Design the horizontal spindle that winds tape on a reel in a bench-top taping machine: 200 a year, dry indoors, at 32 rpm, driven through a felt clutch that slips at 0.4 N m. Forward of the front bearing's front face, a flange of 12.9 bore stops at 6 mm, with an M4 set screw at 11.2; reels of 13 bore, up to 78 wide and 2.5 kg, start at 22.2, followed by a retainer stack of up to 65 mm. Rearward of that face lie two 6001 bearings (0–8 and 82–90; bore 12, inner ring 17.1 outside), a clutch hub of 12 bore (to 107.5, M4 set screw at 104), a freely turning pulley bush of 12 bore (109.5–124.5), a pressure disc that slides but must turn along (126.5–129.5; 12.3 hole with flats 10.4 apart), and the clutch spring with its M10 nut (to 161).

Reels come off at the front and the clutch sits behind the bearings, so one overhung shaft serves both. The widest reel's centre is 65 mm from the front bearing's middle: 25 N × 65 mm = 1.6 N m, or about 10 MPa. The bearing bore therefore sets the size, not strength.

I turn it from 420 stainless, which needs no plating that would alter the fits. A 16 mm collar, 6 mm wide, seats the bearing behind and stops the flange in front, and stays inside the 17.1 mm inner ring. The 12.8 mm arbor is 180 mm long, enough for the widest reel and its retainer stack.

Only the bearing seats measure 12 mm. A waist of 11.6 lies between them, and the clutch end is 11.96, so hub and bush slide on. Two flats 10.2 apart turn the pressure disc. They start behind the bush, which keeps a fully round journal. Shallow flats take both set screws.

The part in OpenSCAD (millimetres):

```openscad
// Take-up spindle. z runs forward, and the front bearing's front face lies at z = 80: M10 for the clutch nut, two flats for the pressure disc, the pulley's round journal, the bearing seats, a collar and the reel arbor.

$fn = 96;
eps = 0.01;

RELIEF = [7.7, 2.5];  // DIN 76 thread undercut for M10: diameter, width
PULLEY_W = 15;
PLATE_T = 10;
ARBOR_D = 12.8;  // for the 13 mm bore of EIA-481 reels
ARBOR_END_Y = -266;
FELT_T = 2;
SPINDLE_NOSE_Y = -80;
SPINDLE_COLLAR = 6;
SPINDLE_D = 12;
SPINDLE_COLLAR_D = 16;
CLUTCH_JOURNAL_D = SPINDLE_D - 0.04;
CLUTCH_FLATS = 10.2;
WAIST = [0.2, 1];  // depth, run-out
CLUTCH_Y = 27.5;
PRESSURE_DISC_Y = CLUTCH_Y + 2 * FELT_T + PULLEY_W;

THREAD_D = 10;
THREAD_L = 24;
edge = 1;  // chamfer at both ends

collar = SPINDLE_COLLAR - SPINDLE_NOSE_Y;
shoulder = -PRESSURE_DISC_Y - 12;
width = 8;  // 6001 bearing
start = shoulder - THREAD_L;

// A flat for a set screw or the pressure disc, r from the axis.
module flat(r, span, angle = 0) {
    rotate([0, 0, angle])
        translate([r, -15, span[0]])
            cube([10, 30, span[1] - span[0]]);
}

// Half section (r, z), revolved about z.
module turned_spindle() {
    waist_r = SPINDLE_D / 2 - WAIST[0];
    waist_start = width + 1 - PLATE_T;
    waist_end = -SPINDLE_NOSE_Y - width - 1;

    rotate_extrude()
        polygon([
            [0, start],
            [THREAD_D / 2 - edge, start],
            [THREAD_D / 2, start + edge],
            // The undercut between the shoulder and the thread.
            [THREAD_D / 2, shoulder - RELIEF[1]],
            [RELIEF[0] / 2, shoulder - RELIEF[1]],
            [RELIEF[0] / 2, shoulder],
            [CLUTCH_JOURNAL_D / 2, shoulder],
            [CLUTCH_JOURNAL_D / 2, -PLATE_T],
            [SPINDLE_D / 2, -PLATE_T],
            // The shaft is turned a little thinner between its bearing seats.
            [SPINDLE_D / 2, waist_start],
            [waist_r, waist_start + WAIST[1]],
            [waist_r, waist_end - WAIST[1]],
            [SPINDLE_D / 2, waist_end],
            [SPINDLE_D / 2, -SPINDLE_NOSE_Y],
            [SPINDLE_COLLAR_D / 2, -SPINDLE_NOSE_Y],
            [SPINDLE_COLLAR_D / 2, collar],
            [ARBOR_D / 2, collar],
            [ARBOR_D / 2, -ARBOR_END_Y - edge],
            [ARBOR_D / 2 - edge, -ARBOR_END_Y],
            [0, -ARBOR_END_Y]
        ]);
}

difference() {
    turned_spindle();
    for (angle = [90, 270])
        flat(CLUTCH_FLATS / 2, [shoulder - eps, 1.5 - PRESSURE_DISC_Y], angle);
    flat(5.5, [-CLUTCH_Y - 0.5, 8 - CLUTCH_Y], 90);
    flat(ARBOR_D / 2 - 0.5, [collar + 1, collar + 10], 90);
}
```
